A wheel of a small robot is driven straight from its gearmotor's shaft. This part joins the two. Distances are measured outward along the axis from the body's side wall.

- Shaft: 4 mm, 3.5 mm over a flat. It ends at 10.6 mm, and the flat covers its last 8.5 mm.
- The motor's retaining ring reaches out to 0.9 mm.
- The wheel seats at 31 mm. Its socket is for a 12 mm hexagon and 5.5 mm deep.
- An M4 wheel screw enters 6 mm from that seat.
- The wheel is off while this part is fitted, with hand tools.
- Torque: 0.49 N m either way. A kerb knock adds 2.17 N m of bending.
- 8,000 a year.

The neighbours set the length. Starting 1 mm off the wall to clear the ring, and ending at the wheel's seat, it is 30 mm long.

At 8,000 a year cutting time counts, so it is turned from free-cutting brass C360 in two set-ups, and the hexagon is milled afterwards. The body is 11.5 mm in diameter. The hexagon is 6.5 mm long, so it fills the 5.5 mm socket.

The 4 mm bore takes 9.6 mm of shaft. Two M4 set screw threads face each other 5 mm from the motor end, which is well within the flat. At 0.49 N m the flat's edge, 1.3 mm off centre, pushes its screw with 490/1.3 = 380 N, little for 3.5 mm of M4 thread.

The outer end has 8 mm of M4 thread for the 6 mm of wheel screw. About 3 mm of solid brass separates the two drillings.

The part in build123d (millimetres):

```python
"""Coupling. Its motor end is z = 0, 1 mm off the body's side wall, and +z points outward to the wheel."""

import math
from build123d import *

SHAFT_D = 4
COUPLING_L, COUPLING_D, HEX_AF, HEX_L, HEX_CORNERS, EDGE = 30, 11.5, 12, 6.5, 13.6, 0.5
BORE_DRILL, BORE_L = 3.9, 12.5
M4 = 4
M4_DRILL = 3.3
THREAD_L = 8
THREAD_DRILL_L = 12
SET_SCREW_Z = 5
MOUTH = 0.3
DRILL_POINT = math.tan(math.radians(31))  # height of a 118 degree point over its radius

r, head, top = COUPLING_D / 2, HEX_CORNERS / 2, COUPLING_L
with BuildPart() as coupling:
    with BuildSketch(Plane.XZ):
        Polygon((0, BORE_L + BORE_DRILL / 2 * DRILL_POINT), (SHAFT_D / 2, BORE_L), (SHAFT_D / 2, MOUTH), (SHAFT_D / 2 + MOUTH, 0),
                (r - EDGE, 0), (r, EDGE), (r, top - HEX_L), (head, top - HEX_L + head - r), (head, top - 2 * EDGE), (head - 2 * EDGE, top),
                (M4 / 2 + MOUTH, top), (M4 / 2, top - MOUTH), (M4 / 2, top - THREAD_L), (M4_DRILL / 2, top - THREAD_L),
                (M4_DRILL / 2, top - THREAD_DRILL_L), (0, top - THREAD_DRILL_L - M4_DRILL / 2 * DRILL_POINT), align=None)
    revolve(axis=Axis.Z)
    with BuildSketch():
        RegularPolygon(HEX_AF / 2, 6, major_radius=False)
    extrude(amount=top, mode=Mode.INTERSECT)
    with Locations(Location((0, 0, SET_SCREW_Z), (90, 0, 0))):
        Cylinder(M4 / 2, HEX_CORNERS, mode=Mode.SUBTRACT)  # tapped M4 from both sides

result = coupling.part
```
